- Backs the rubber pad that ends a robot arm's forward swing.
- Datum: x forward from the waist axis, z up from the turntable's top, y outward from the turret's flat side.
- Pad: 66 long, 24 thick, from y = 6 to 40. The middle of its struck face is at x 216, z 45, facing forward and 38° upward. Its back has a groove 14.2 wide and 12.1 deep.
- Turret side: can be tapped up to 13 mm deep.
- Turntable: radius 215 mm; the turret side lies 60 mm from its centre.
- The arm swings in the space beyond y = 6.
- Load: about 150 J in a runaway; take 25 kN on average, square to the pad.
- Welding shop, spatter and dust; 400 needed yearly.

A runaway arm pushes this block backward and down, so it stands on the turntable's rim as well as being screwed to the turret. I mill the profile from 6061-T6 bar, 40 mm deep; one outline gives the pad's seat, the foot and a 14 × 12 mm tongue that keys the pad.

Two M8 screws pass right through. Both lie on the line of force through the pad's middle, so the push does not turn the block about them in the side view. The backward share is 25 × cos 38° = 19.7 kN. Without friction that is 19,700 / (2 × 36.6) = 269 MPa of shear in the threads. The push also acts 23 mm out from the turret, so it pries the block off with 19.7 × 23 = 453 N m. Over the 35 mm or so from the screws to the back's rear edge, that pulls each screw with 6.5 kN, or 177 MPa. With the shear it makes √(177² + 3 × 269²) = 499 MPa.

The peak will be higher: a rubber pad reaches at least twice its average, which is near 1000 MPa. Class 8.8 screws (800 MPa) would break, so these must be class 12.9 (1200 MPa). That leaves little to spare, so this joint must be tested.

A 4 mm plate against the turret widens the block's back. It ends 2 mm short of the plane in which the arm swings.

The model, in FreeCAD:

```python
"""Front stop. Here z starts at the floor, so the turntable's top (the disc) is at z = 215; y starts at the waist axis, so the turret's flat side is at y = -60, and outward is -y."""

import math
import FreeCAD as App
import Part
from FreeCAD import Vector

CLEARANCE = {3: 3.4, 4: 4.5, 5: 5.5, 6: 6.6, 8: 9, 10: 11, 12: 13.5}


def polar(r, angle, about=(0, 0)):
    return (about[0] + r * math.cos(math.radians(angle)), about[1] + r * math.sin(math.radians(angle)))


def rounded(corners, y):
    """The edges of a closed outline at y, from corners (x, z, radius)."""
    arcs = []
    for before, corner, after in zip(corners[-1:] + corners[:-1], corners, corners[1:] + corners[:1]):
        at = Vector(corner[0], y, corner[1])
        back = (Vector(before[0], y, before[1]) - at).normalize()
        on = (Vector(after[0], y, after[1]) - at).normalize()
        r, half = corner[2], back.getAngle(on) / 2
        reach = r / math.tan(half)
        middle = at + (back + on).normalize() * (r / math.sin(half) - r)
        arcs.append((at + back * reach, middle, at + on * reach))
    edges = []
    for arc, following in zip(arcs, arcs[1:] + arcs[:1]):
        edges.append(Part.Arc(*arc).toShape())
        edges.append(Part.LineSegment(arc[-1], following[0]).toShape())
    return edges


def prism(start, end, corners):
    return Part.Face(Part.Wire(rounded(corners, start))).extrude(Vector(0, end - start, 0))


DISC_TOP = 215
TURRET_NEAR = -60
STOP_DEPTH = 40
PAD_SIZE = (66, 24)
TONGUE = (14, 12)
FRONT_STOP = ((216, 260), -52)
STOP_PLATE_T = 4  # the plate behind each pad stays clear of the plane in which the arm swings
STOP_SCREWS = [(0, -PAD_SIZE[1] - 9), (0, -PAD_SIZE[1] - 23)]


def on_stop(stop, u, v):
    (x, z), turn = stop
    return polar(v, 90 + turn, polar(u, turn, (x, z)))


def stop_outline(stop):
    """A block under its pad, with the tongue that keys the pad, cut off where it stands on the disc."""
    (w, h), (tongue_w, tongue_h) = PAD_SIZE, TONGUE
    top = [(w / 2 + 2, -h, 2), (tongue_w / 2, -h, 5.5), (tongue_w / 2, tongue_h - h, 3), (-tongue_w / 2, tongue_h - h, 3), (-tongue_w / 2, -h, 5.5), (-w / 2 - 2, -h, 2)]
    top = [(*on_stop(stop, u, v), r) for u, v, r in top]
    heel = on_stop(stop, -w / 2 - 2, -62)
    return [*top, (*heel, 4), (heel[0] + 20, DISC_TOP, 2), (top[0][0] - 3, DISC_TOP, 1)]


def stop_holes(stop):
    holes = []
    for p in STOP_SCREWS:
        x, z = on_stop(stop, *p)
        holes.append(Part.makeCylinder(CLEARANCE[8] / 2, STOP_DEPTH, Vector(x, TURRET_NEAR - STOP_DEPTH, z), Vector(0, 1, 0)))
    return holes


STOP_PLATE = [(160, DISC_TOP, 2), (219, DISC_TOP, 2), *[(*on_stop(FRONT_STOP, u, v), 2) for u, v in ((37, -7), (-57, -7), (-57, -72))]]
stop = FRONT_STOP

block = prism(TURRET_NEAR - STOP_DEPTH, TURRET_NEAR, stop_outline(stop))
plate = prism(TURRET_NEAR - STOP_PLATE_T, TURRET_NEAR, STOP_PLATE)
part = block.fuse(plate).removeSplitter()
for hole in stop_holes(stop):
    part = part.cut(hole)

result = part.removeSplitter()
Part.show(result)
```
